We need the inner cover of a toy robot's right drive gearbox, 100,000 a year. Datum: wheel axle; x rearward, y up, z outward from the robot's mid-plane, where the left gearbox butts.

- Gearbox shell: x ±20, y 35.5 to 91.5, edge at z 6.3; at the front a tongue reaches z 3.8 between y 50 and 82. Its 4.4 mm posts, bored 1.75, end at z 16 at (-14.8, 58.3), (14.8, 80), (14.8, 40.7).
- Motor: upright at x -8, z 9.7, y 62.3 to 87.4; 15.4 over flats, 6.15 end bosses.
- 2 mm gear pins, inner ends: (-8, 47.5) z 9.2; (-2.5, 57) z 15.6; (8.4, 55.7) z 16.8; (2, 48) z 6.2. Up to 12 N each.
- Left gearbox: 2.68 mm pegs, 2.8 over their ribs, 2.2 long, at (-16.4, 85), (7, 81), (-13.5, 43).
- Neck: T-shaped foot, x 4.7 to 10.3, y 86.6 to 92, 4.4 deep.
- Backpack: hangs on the rear face at y 50 and 71, z 3.8. Motor lead leaves at y 61.

The cover has to locate a motor, four pins and three neighbours at once, so it is one ABS injection moulding: a tray with a 1.5 mm floor and everything standing on it.

Two ribs take the motor's end bosses and two low ones carry its flat. Each pin sits in a blind 2.04 mm hole in a 4.1 mm boss. The bosses are cored from the mid-plane side, which avoids thick plastic that would sink.

Screws go in from the mid-plane through 4.7 mm wells down to the shell's posts, so their heads vanish once the gearboxes meet. The left side's pegs grip in 2.6 mm holes through raised pads. These end 1.9 mm up, below the motor's flat at 2.0 mm.

Half a pocket traps the neck's foot, and the other gearbox closes it. The backpack's screws bite into two rear blocks. Their holes, 6.5 mm deep, run across the mould's opening, so they need a slide.

The part in CadQuery (millimetres):

```python
"""Right chest cover. Drawn with z outward, then mirrored: in the result, outward is -z."""

import math
import cadquery as cq

WALL = 1.5
RIB = 1.2
DRAFT = 0.7
PLAY = 0.1                      # a side, in moulded running fits
PEG_D = 2.6
SCREW_PILOT = 1.75
SCREW_CLEAR = 2.5
SCREW_WELL = 4.7
PIN_SEAT = 2.04
PIN_BOSS = 4.1
PIN_END = 0.2
MOTOR_FLATS = 15.4
MOTOR_L = 25.1
MOTOR_BOSS_D = 6.15
FINE = 0.5
SMALL_TEETH = 12
LARGE_TEETH = 32
OUTPUT_TEETH = 28
CROWN_TIP = 2.25


def toward(start, distance, angle):
    return start[0] + distance * math.cos(math.radians(angle)), start[1] + distance * math.sin(math.radians(angle))


def bearing(start, end):
    return math.degrees(math.atan2(end[1] - start[1], end[0] - start[0]))


def between(a, from_a, b, from_b, side):
    """Where a gear stands that meshes with the gears at a and b."""
    span = math.dist(a, b)
    return toward(a, from_a, bearing(a, b) + side * math.degrees(math.acos((from_a ** 2 + span ** 2 - from_b ** 2) / (2 * from_a * span))))


def centres(module, *teeth):
    return module * sum(teeth) / 2


CHEST_FRONT, CHEST_BACK, CHEST_BOTTOM, CHEST_TOP = -20, 20, 35.5, 91.5
CHEST_SEAM = 6.3
CHEST_STRIP = 3.8
CHEST = [(CHEST_FRONT, 41.5), (-13, CHEST_BOTTOM), (18, CHEST_BOTTOM), (CHEST_BACK, 37.5), (CHEST_BACK, 90), (18.5, CHEST_TOP), (-19, CHEST_TOP), (CHEST_FRONT, 90.5),
         (CHEST_FRONT, 74.5), (CHEST_FRONT, 72), (CHEST_FRONT, 53.5), (CHEST_FRONT, 51)]
CHEST_TONGUE = [(48, CHEST_SEAM), (50.3, CHEST_STRIP), (82.3, CHEST_STRIP), (84.5, CHEST_SEAM)]      # (y, z)
OUTPUT = (2, 48)
CROWN = (-8, 47.5)
FIRST = toward(CROWN, centres(FINE, SMALL_TEETH, LARGE_TEETH), 60)
SECOND = between(FIRST, centres(FINE, SMALL_TEETH, LARGE_TEETH), OUTPUT, centres(FINE, SMALL_TEETH, OUTPUT_TEETH), 1)
DRIVE_MOTOR_Y = 62.3
DRIVE_MOTOR_Z = 9.7
FIRST_Z = 17.9
SECOND_Z = 20.7
CHEST_PINS = {CROWN: 9.2, FIRST: 15.6, SECOND: 16.8, OUTPUT: 6.2}       # inner end
CHEST_SCREWS, CHEST_SCREW_Z = [(-14.8, 58.3), (14.8, 80), (14.8, 40.7)], 16
PACK_SCREWS_Y, PACK_BLOCK = (50, 71), 12.5
LEAD_NOTCH_Y, LEAD_NOTCH_W = 61, 4
CHEST_PEGS = [(-16.4, 85), (7, 81), (-13.5, 43)]
NECK_FOOT, NECK_FOOT_W = [(4.7, 86.6), (10.3, 86.6), (10.3, 88.6), (8.7, 88.6), (8.7, 92), (6.3, 92), (6.3, 88.6), (4.7, 88.6)], 4.4


def rect(x0, x1, y0, y1):
    return [(x0, y0), (x1, y0), (x1, y1), (x0, y1)]


def inset(corners, by):
    """The counterclockwise outline moved inward."""
    points = [cq.Vector(*c) for c in corners]
    moved = []
    for k, p in enumerate(points):
        a, b = (p - points[k - 1]).normalized(), (points[(k + 1) % len(points)] - p).normalized()
        run = by / (1 + a.dot(b))
        moved.append((p.x - (a.y + b.y) * run, p.y + (a.x + b.x) * run))
    return moved


def slope(z0, z1, draft=DRAFT):
    return abs(z1 - z0) * math.tan(math.radians(draft))


def prism(corners, z0, z1, plane="XY"):
    return cq.Workplane(plane).workplane(offset=z0).polyline(corners).close().extrude(z1 - z0)


def blend(lower, z0, upper, z1):
    return (
        cq.Workplane("XY", origin=(0, 0, z0))
        .polyline(lower).close()
        .workplane(offset=z1 - z0)
        .polyline(upper).close()
        .loft(ruled=True)
    )


def pad(corners, z0, z1):
    """An extrusion that narrows from z0 to z1."""
    return blend(corners, z0, inset(corners, slope(z0, z1)), z1)


def rib(corners, root, tip):
    """An extrusion that has its outline at the tip and widens to the root."""
    return blend(inset(corners, -slope(root, tip)), root, corners, tip)


def rods(points, d, root, tip, draft=0, plane="XY"):
    """Round bars that are d across at their tips."""
    start, way = cq.Vector(0, 0, root), cq.Vector(0, 0, math.copysign(1, tip - root))
    if draft:
        bar = cq.Solid.makeCone(d / 2 + slope(root, tip, draft), d / 2, abs(tip - root), start, way)
    else:
        bar = cq.Solid.makeCylinder(d / 2, abs(tip - root), start, way)
    return cq.Workplane(plane).pushPoints(points).eachpoint(lambda loc: bar.moved(loc), True)


def lead_in(points, d, mouth, way, size=0.3):
    """A chamfer on the mouth of holes that run the given way along z."""
    return rods(points, d - 0.2, mouth - 0.1 * way, mouth + (size + 0.1) * way, 45)


x, floor = CROWN[0], WALL - 0.3
motor_end = DRIVE_MOTOR_Y + MOTOR_L

cover = (
    prism(CHEST, CHEST_SEAM, CHEST_STRIP)
    .union(pad(CHEST, CHEST_STRIP, 0.4))
    .union(blend(inset(CHEST, slope(CHEST_STRIP, 0.4)), 0.4, inset(CHEST, 0.4), 0))
    .cut(pad(inset(CHEST, WALL), CHEST_SEAM, WALL))
)
tongue = [(y, max(z, CHEST_STRIP)) for y, z in inset(CHEST_TONGUE, -0.03)]
cover = cover.cut(prism(tongue, CHEST_FRONT - 1, CHEST_FRONT + WALL + 0.2, "YZ"))

# Motor cradle
for y, front in ((DRIVE_MOTOR_Y - RIB - 0.1, CHEST_SCREWS[0][0]), (motor_end + 0.1, x - 4.6)):
    cover = (
        cover.union(rib(rect(front, x + 4.6, y + 0.05, y + RIB - 0.05), floor, DRIVE_MOTOR_Z))
        .cut(rods([(x, DRIVE_MOTOR_Z)], MOTOR_BOSS_D + 0.05, -y + 0.5, -y - RIB - 0.5, plane="XZ"))
    )
for y in (68, 82):
    cover = cover.union(prism(rect(x - 5, x + 5, y, y + RIB), floor, DRIVE_MOTOR_Z - MOTOR_FLATS / 2))

# Gear pins
for point, tip in ((CROWN, DRIVE_MOTOR_Z + CROWN_TIP - PLAY), (FIRST, FIRST_Z - PLAY), (SECOND, SECOND_Z - PLAY), (OUTPUT, DRIVE_MOTOR_Z)):
    pin_floor = CHEST_PINS[point] - PIN_END
    cover = (
        cover.union(rods([point], PIN_BOSS, floor, tip, DRAFT))
        .cut(rods([point], PIN_SEAT, tip, pin_floor))
        .cut(lead_in([point], PIN_SEAT, tip, -1))
        .cut(rods([point], 2, 0, pin_floor - WALL, DRAFT))
    )

# Screw wells, tied to the rim
for px, py in CHEST_SCREWS:
    x0, x1 = sorted((px, math.copysign(CHEST_BACK - 1, px)))
    cover = cover.union(rib(rect(x0, x1, py - 2, py + 2), floor, CHEST_SEAM - 0.1 if px > 0 else CHEST_STRIP))
px, py = CHEST_SCREWS[2]
cover = (
    cover.union(rib(rect(px - 2, CHEST_BACK - 1, CHEST_BOTTOM + 1.3, py), floor, CHEST_SEAM - 0.1))
    .union(rods(CHEST_SCREWS, SCREW_WELL + 2, 0.6, CHEST_SCREW_Z, 0.6))
    .cut(rods(CHEST_SCREWS, SCREW_WELL, -0.1, CHEST_SCREW_Z - RIB, 0.6))
    .cut(rods(CHEST_SCREWS, SCREW_CLEAR, CHEST_SCREW_Z - RIB, CHEST_SCREW_Z))
)

# Blocks for the backpack's screws
for y in PACK_SCREWS_Y:
    cover = cover.union(rib(rect(PACK_BLOCK, CHEST_BACK - 1, y - 2.2, y + 2.2), floor, CHEST_SEAM - 0.1))
cover = cover.cut(rods([(y, CHEST_STRIP) for y in PACK_SCREWS_Y], SCREW_PILOT, CHEST_BACK + 1, PACK_BLOCK + 1, plane="YZ"))
cover = cover.cut(prism(rect(CHEST_BACK - 2, CHEST_BACK + 1, LEAD_NOTCH_Y - LEAD_NOTCH_W / 2, LEAD_NOTCH_Y + LEAD_NOTCH_W / 2), CHEST_SEAM, CHEST_STRIP))

# Half of the pocket that traps the neck's foot
cover = (
    cover.union(rib(rect(NECK_FOOT[0][0] - 1.3, NECK_FOOT[1][0] + 1.3, NECK_FOOT[0][1] - 1.3, CHEST_TOP - 1), floor, NECK_FOOT_W + 1.4))
    .cut(rib(inset(NECK_FOOT, -0.05), -0.1, NECK_FOOT_W + 0.05))
)

seat = DRIVE_MOTOR_Z - MOTOR_FLATS / 2 - PLAY
cover = (
    cover.union(rods(CHEST_PEGS, PEG_D + 2.4, floor, seat, DRAFT))
    .cut(rods(CHEST_PEGS, PEG_D, 0, seat))
    .cut(lead_in(CHEST_PEGS, PEG_D, 0, 1))
)

result = cover.mirror("XY")
```
